This panel meters air to the foam face of a vacuum gripper, whose 27×7 mm slots lie across four 90 mm zones starting at x=177.5: from each zone's start, five at 9 mm and every 18 mm on (y=0), four from 15 mm (y=-41) and four from 21 mm (y=41), all 7 mm further on if the foam is turned. It lies flush in a recess 533×117×2 mm starting at x=12.5, on 2.4 mm wide ribs at y=±18.95, on seals along both sides whose inner faces are at y=±42 and on 12 mm wide seals across the zone ends, held by M3 countersunk screws at y=±51 (x=27.5, 102.5 and 2 past each zone end) and y=0 (zone ends). Loads are 95% vacuum, 278 N across and 1,400 N along; an open zone may draw 60 l/min at -300 mbar, and 300 panels are needed yearly.

Each of the 52 slots gets one 0.7 mm hole. An ideal hole of that size passes 4.3 l/min at -300 mbar, so 13 open ones stay at or below 56 l/min.

The holes lie at y = -37, 8 and 37: inside the seals, and beside the middle screws. A groove 3 mm wide and 0.6 mm deep runs 7 mm from each hole, so a turned pad is fed as well.

The sheet is 5052-H32, 532 × 116 × 2 mm, with 0.5 mm of play all round. Between the ribs, vacuum bends it to about 22 MPa, or 46 MPa at a groove. Nineteen screws share the 1,400 N, 74 N each.

A laser cuts the outline. Holes, grooves and countersinks are made on the mill, since hole size sets the flow. The 6.3 mm countersinks let the highest screw head lie flush under the adhesive.

The model, in CadQuery:

```python
"""Restrictor panel."""

import cadquery as cq

LENGTH = 550
PORT_COVER_T, BLIND_COVER_T = 12.5, 4.5
PROFILE_X0, PROFILE_X1 = PORT_COVER_T, LENGTH - BLIND_COVER_T
PROFILE_L = PROFILE_X1 - PROFILE_X0
ZONES, ZONE_L, ZONE_X0 = 4, 90, 177.5
BORDERS = [ZONE_X0 + k * ZONE_L for k in range(ZONES + 1)]
PAD_X0 = 174.5
PAD_X1 = 547.5
PAD_X = (PAD_X0 + PAD_X1) / 2
SLOT_PITCH = 18
ROW_PITCH = 41
STAGGER = SLOT_PITCH / 3
ROWS = [(0, 5, 0), (-ROW_PITCH, 4, STAGGER), (ROW_PITCH, 4, 2 * STAGGER)]  # Y, slots in a zone, shift
SLOTS = [(x + SLOT_PITCH / 2 + shift + k * SLOT_PITCH, y) for y, count, shift in ROWS for x in BORDERS[:-1] for k in range(count)]
PANEL_W, PANEL_T, PANEL_PLAY = 116, 2, 0.5
PANEL_X, PANEL_L = (PROFILE_X0 + PROFILE_X1) / 2, PROFILE_L - 2 * PANEL_PLAY
RESTRICTOR_D = 0.7  # near 4 l/min each at -300 mbar
RESTRICTOR_ROWS = {-ROW_PITCH: -37, 0: 8, ROW_PITCH: 37}  # inside the gaskets, and beside the middle screws
RESTRICTORS = [(x, RESTRICTOR_ROWS[y]) for x, y in SLOTS]
TURNED_SHIFT = 2 * PAD_X - BORDERS[0] - BORDERS[-1]
GROOVE_W, GROOVE_DEPTH = 3, 0.6
M3 = 3
M3_CLEAR = 3.4
M3_HEAD_H = 1.65
M3_SINK = M3 + 2 * M3_HEAD_H  # ISO 15065: the highest head lies flush
SIDE_SCREW_Y, PASSIVE_SCREW_XS = 51, [27.5, 102.5]
SIDE_SCREW_SHIFT = 2
SIDE_SCREWS = [(x, s * SIDE_SCREW_Y) for x in PASSIVE_SCREW_XS + [x + SIDE_SCREW_SHIFT for x in BORDERS] for s in (-1, 1)]
MIDDLE_SCREWS = [(x, 0) for x in BORDERS]

panel = (
    cq.Workplane("XY")
    .moveTo(PANEL_X, 0)
    .rect(PANEL_L, PANEL_W)
    .pushPoints(RESTRICTORS)
    .circle(RESTRICTOR_D / 2)
    .extrude(PANEL_T)
    .pushPoints([(x + TURNED_SHIFT / 2, y) for x, y in RESTRICTORS])
    .slot2D(TURNED_SHIFT + GROOVE_W, GROOVE_W)
    .cutBlind(GROOVE_DEPTH)
    .faces("<Z")
    .workplane(origin=(0, 0, 0))
    .pushPoints(SIDE_SCREWS + MIDDLE_SCREWS)
    .cskHole(M3_CLEAR, M3_SINK, 90)
)

result = panel
```
